Needed: 400 a year of a stiffener for a welded lift mast, two to a mast and interchangeable.

- The mast is an upright steel plate, 330 x 15 mm and 1,006 mm high, with windows 160 mm wide. It stands on a foot plate that runs 426 mm forward of its face.
- Datum: the corner where the plate's face meets the foot. The stiffener is welded to both, flush with the plate's side edge at 165 mm from the middle.
- A laden, swinging arm bends the mast fore and aft with 2,000 N m. At the top of the stroke this comes in between 709 and 949 mm up; toward the foot it grows to 2,300.
- A carriage passes inside, its edge 150 mm from the middle. Two M12 x 1 inductive switches must look at that edge from 50 mm forward, at heights of 276 and 977 mm.
- The cabinet's wall stands 218 mm from the middle.

Beside its windows the mast plate has 170 mm of width left, so alone it would see 2,000 N m / (170 × 15² / 6) = 314 MPa, over the yield of S235. Depth fore and aft is what it lacks, and a rib on edge gives it.

I use 8 mm S235, laser cut. The rib is 286 mm deep at the foot and narrows to 76 mm at the top, since the load enters on the way up. At the lower entry point it is still 141 mm deep, and two ribs alone carry the moment at 38 MPa. Two rounded windows save weight where the depth is ample.

The switches screw straight into M12 x 1 threads in the rib, eight turns each, so they need no brackets. Both ribs get the threads; that makes them one part, and the unused pair does no harm. The inner face clears the carriage by 7 mm.

The part in CadQuery (millimetres):

```python
"""Mast rib, lying flat: x runs forward and y up. The datum corner of plate and foot is at x = MAST_X (-136.2), y = MAST_BOTTOM (226)."""

import cadquery as cq

BASE_TOP = 214
LIFT_STROKE = 500
COLUMN = 160
PLATE_T, SPACER_L, BUFFER_POST, BUFFER_L = 12, 52, 70, 20  # they set the height of the lift's column over the foot
MAST_BOTTOM = BASE_TOP + PLATE_T
DRIVE_PLATE_TOP = MAST_BOTTOM + SPACER_L + PLATE_T
NUT_PLATE_Z = DRIVE_PLATE_TOP + BUFFER_POST + BUFFER_L
COLUMN_BOTTOM = NUT_PLATE_Z + PLATE_T
CARRIAGE_X = -COLUMN / 2 - PLATE_T
CARRIAGE_TOP = 728
RAIL_SEAT = 0.4
BLOCK = (60, 97, 45)
MAST_X = CARRIAGE_X - BLOCK[2] + 2 * RAIL_SEAT
MAST_TOP = 1232
RIB_T = 8
CREEP = (110, 25)  # past a limit switch the lift creeps toward its buffers at 20 mm/s
LIMIT_Z = (COLUMN_BOTTOM + CREEP[0], CARRIAGE_TOP + LIFT_STROKE - CREEP[1])


def plate(corners, t, windows=()):
    """A flat piece on z = 0. Windows are (x, y, wide, high, corner radius)."""
    piece = cq.Workplane("XY").polyline(corners).close().extrude(t)
    for x, y, wide, high, radius in windows:
        window = cq.Workplane("XY").center(x, y).rect(wide, high).extrude(t).edges("|Z").fillet(radius)
        piece = piece.cut(window)
    return piece


def make_mast_rib():
    corners = [(MAST_X, MAST_BOTTOM), (150, MAST_BOTTOM), (150, MAST_BOTTOM + 40), (-60, MAST_TOP), (MAST_X, MAST_TOP)]
    return (
        plate(corners, RIB_T, [(10, 370, 110, 170, 25), (-40, 630, 90, 220, 25)])
        # tapped M12 x 1
        .pushPoints([(CARRIAGE_X + PLATE_T / 2, z) for z in LIMIT_Z])
        .circle(12 / 2)
        .cutBlind(RIB_T)
    )


result = make_mast_rib()
```
